Design the body of a laboratory pH electrode, 12 mm across and 120 mm long below its cap, which holds the electrolyte and shields a glass bulb from knocks against the beaker in watery, salty samples from 0 to 80 C. Measured from the cap's underside, the cap takes the upper 10 mm in a 12.1 to 12.3 mm bore; two silicone bungs, 9.8 mm across and 6.3 mm long once squeezed, seal the ends, the upper one reaching down to 3 mm and the lower one to 112 mm, where a porous junction in its outer face must meet the sample without trapped air. A 4 mm glass stem runs down the middle to a 7 mm bulb that ends at 118.4 mm, and a 0.5 mm reference wire hangs 3.25 mm off the axis to 86 mm; the yearly need is 6,000.

The tube is a container, a seat for two seals and a guard for thin glass. Polycarbonate is tough enough for the knocks and keeps its shape at 80 C.

- It is injection moulded round two cores that meet half way, each with 0.5 degrees of draft. The bore narrows from 8.3 to 7.4 mm at the middle, so its 3.7 mm radius clears the wire's outer edge at 3.5. One core drawn from the top would leave only 3.4 mm at the wire's end.
- The ends are bored 9.2 mm and narrow to about 9.0 at the shoulders, which squeezes the 9.8 mm bungs.
- Shoulders 3 and 105.7 mm below the cap's underside stop the bungs. The lower bung then ends at 112 mm.
- Four notches, 8 mm high, open the guard up to that same level, so air escapes at the junction and the sample flows round the bulb.
- The guard reaches 120 mm, 1.6 mm beyond the bulb, and its outer rim is chamfered.

CAD program (OpenSCAD, mm):

```openscad
// Electrode tube.

$fn = 96;

// electrode 12 x 120
tube_d = 12;
tube_len = 120;
tube_top = 10;
tube_bore = 9.2;
notch_w = 3.5;
notch_h = 8;
notch_r = 1.2;
shoulder_d = 8.3;  // each bung is pressed home against a shoulder
bung_growth = 1.3;  // a free bung is bung_h long; squeezed, it is this much longer, and the lower one then reaches its shoulder
bung_h = 5;
bung_z = [notch_h - tube_len, -3];  // level with the notches, so that no air is trapped at the junction

// Where the bungs sit: it narrows from both ends.
function tube_bore(z) = tube_bore - 2 * tan(0.5) * min(tube_top - z, z + tube_len);

low = bung_z[0] + bung_h + bung_growth;
high = bung_z[1];
middle = (tube_top - tube_len) / 2;

module tube() {
    rotate_extrude()
        polygon([
            [tube_bore / 2, -tube_len],
            [tube_d / 2 - 0.4, -tube_len],
            [tube_d / 2, 1 - tube_len],
            [tube_d / 2, tube_top],
            [tube_bore / 2, tube_top],
            [tube_bore(high) / 2, high],
            [shoulder_d / 2, high],
            [shoulder_d / 2 - (high - middle) * tan(0.5), middle],
            [shoulder_d / 2, low],
            [tube_bore(low) / 2, low]
        ]);
}

// Tapered slot with a rounded top; it runs on below the end of the tube.
module notch() {
    below = 2 * notch_r;
    bottom = (notch_w + 0.5) / 2 + below * tan(2);
    top = (notch_w + 0.5) / 2 - notch_h * tan(2);
    linear_extrude(2 * tube_d, center = true)
        translate([0, -tube_len])
            offset(r = notch_r) offset(delta = -notch_r)
                polygon([[-bottom, -below], [bottom, -below], [top, notch_h], [-top, notch_h]]);
}

difference() {
    tube();
    for (a = [0, 90])  // notches of the guard
        rotate([90, 0, a]) notch();
}
```
